Below a syringe clamp, a coil spring surrounds an upright post and pulls it down. We need the piece between spring and post. Datum: the face that the spring's lower end stands on, measured upward.

The post is 7.95 mm across and carries a retaining ring, 12 mm outside, whose upper face is 1.5 mm below the datum. The spring has 12 mm outside and 10.4 mm inside diameter, is 118 mm long when free and 16 mm when solid, and presses with up to 16 N. Its upper end rests on a fixed metal face, 30 mm above the datum in the normal position. The user can lift the clamp by 7 mm from there; then it must stop positively, before the spring is solid. Allow 50 N of hand pull on that stop. The clamp also turns a quarter turn under load, without grease. 1,500 a year; indoors, dry.

Three jobs fall together here: carry the spring, keep it off the post and end the lift. One flanged sleeve does all three.

The flange is 14 mm across and 1.5 mm thick, so it covers the spring's end and fills the space down to the ring. The sleeve is 10 mm outside, 0.2 mm clear of the spring all round, with an 8.1 mm bore that slips over the post.

Its length sets the stop. After 7 mm of lift the fixed face is 23 mm above the flange, so the sleeve is 23 mm long and meets it there, 7 mm before the spring is solid. A 50 N pull on the sleeve's 27 mm² gives under 2 MPa.

Acetal slides dry on steel, which suits the quarter turn, and it does not score the post. The shape is round throughout and is turned from bar; 1,500 a year do not call for a mould.

CAD program (CadQuery, mm):

```python
"""Spring seat."""

import cadquery as cq

WALL = 3
DECK = 68
SPACER_L = 4
BLOCK_Z = DECK - WALL + SPACER_L
CLAMP_LIFT = 7
SEAT_Z, SEAT_D, SEAT_T = 43, 14, 1.5  # the spring's lower seat
SPRING_BORE_H = 4
SPRING_L = BLOCK_Z + SPRING_BORE_H - SEAT_Z
GUIDE_D, GUIDE_BORE, GUIDE_L = 10, 8.1, SPRING_L - CLAMP_LIFT  # the seat's sleeve guides the spring and ends the lift

seat = (
    cq.Workplane("XY")
    .circle(SEAT_D / 2)
    .extrude(-SEAT_T)
    .union(cq.Workplane("XY").circle(GUIDE_D / 2).extrude(GUIDE_L))
    .faces(">Z")
    .workplane()
    .hole(GUIDE_BORE)
)

result = seat
```
